Where a spraying drone's hollow arm meets the electronics bay, something must keep damp air and spray from passing along the arm, and anchor the wires so that folding the arm never pulls at their plugs. The arm is an octagonal tube, 31 mm across flats inside; measured from its axis, two power leads of 3.6 mm pass at 2.3 mm to either side and 2 mm down, and a signal lead of 2 mm passes in the middle, 5.8 mm down. The leads already carry plugs larger than themselves when the piece is fitted by hand from the tube's end, and 12,000 are needed a year.

Sealing a tube and gripping three leads by hand pressure calls for rubber. EPDM stands water and weather, and pressing it suits a small solid shape.

The octagon is 31.8 mm across flats, so it is squeezed 0.4 mm on each side and holds by friction. It is 8 mm long, with a 1 mm chamfer on the end that enters first.

From that end a recess, 23 mm across and 4 mm deep, leaves a rim about 4.4 mm thick at the flats. The rim can give as the bung goes in, while the 4 mm web behind it closes the tube.

The three holes have the diameters of their leads and sit where the leads run. The plugs can't pass them, so the fitter slits the bung to each hole and lays it round the wires. The tube then presses the slits shut.

The model, in CadQuery:

```python
"""Arm bung. Shuts the inner arm toward the hub and anchors the harness. z runs along the arm's axis, from the tube's end inward, and y points up"""

import math
import cadquery as cq

INNER_AF = 34
INNER_WALL = 1.5
RUBBER_STRETCH = 0.8
HARNESS = [(3.6, 2.3, 1), (3.6, -2.3, 1), (2, 0, -2.8)]
HARNESS_Z = -3
BUNG_T = 8


def tan(angle):
    return math.tan(math.radians(angle))


def octagon(across_flats):
    return cq.Workplane("XY").transformed(rotate=(0, 0, 22.5)).polygon(8, across_flats / math.cos(math.radians(22.5)))


def round_bar(d, start, end, draft=0):
    """A round from start to end, d across at its start, narrowing by the draft."""
    way = cq.Vector(*end) - cq.Vector(*start)
    if draft:
        return cq.Solid.makeCone(d / 2, d / 2 - way.Length * tan(draft), way.Length, cq.Vector(*start), way)
    return cq.Solid.makeCylinder(d / 2, way.Length, cq.Vector(*start), way)


def lead_holes(body, drop=0):
    """A bung is slit to these holes, so that it goes over the leads behind their plugs"""
    for d, x, y in HARNESS:
        body = body.cut(cq.Workplane(obj=round_bar(d, (x, y + drop, -BUNG_T), (x, y + drop, BUNG_T))))
    return body


bung = octagon(INNER_AF - 2 * INNER_WALL + RUBBER_STRETCH).extrude(BUNG_T)
bung = bung.faces(">Z").edges().chamfer(1)
bung = bung.cut(cq.Workplane(obj=round_bar(INNER_AF - 11, (0, 0, BUNG_T), (0, 0, BUNG_T / 2), 5)))
bung = lead_holes(bung, HARNESS_Z)

result = bung
```
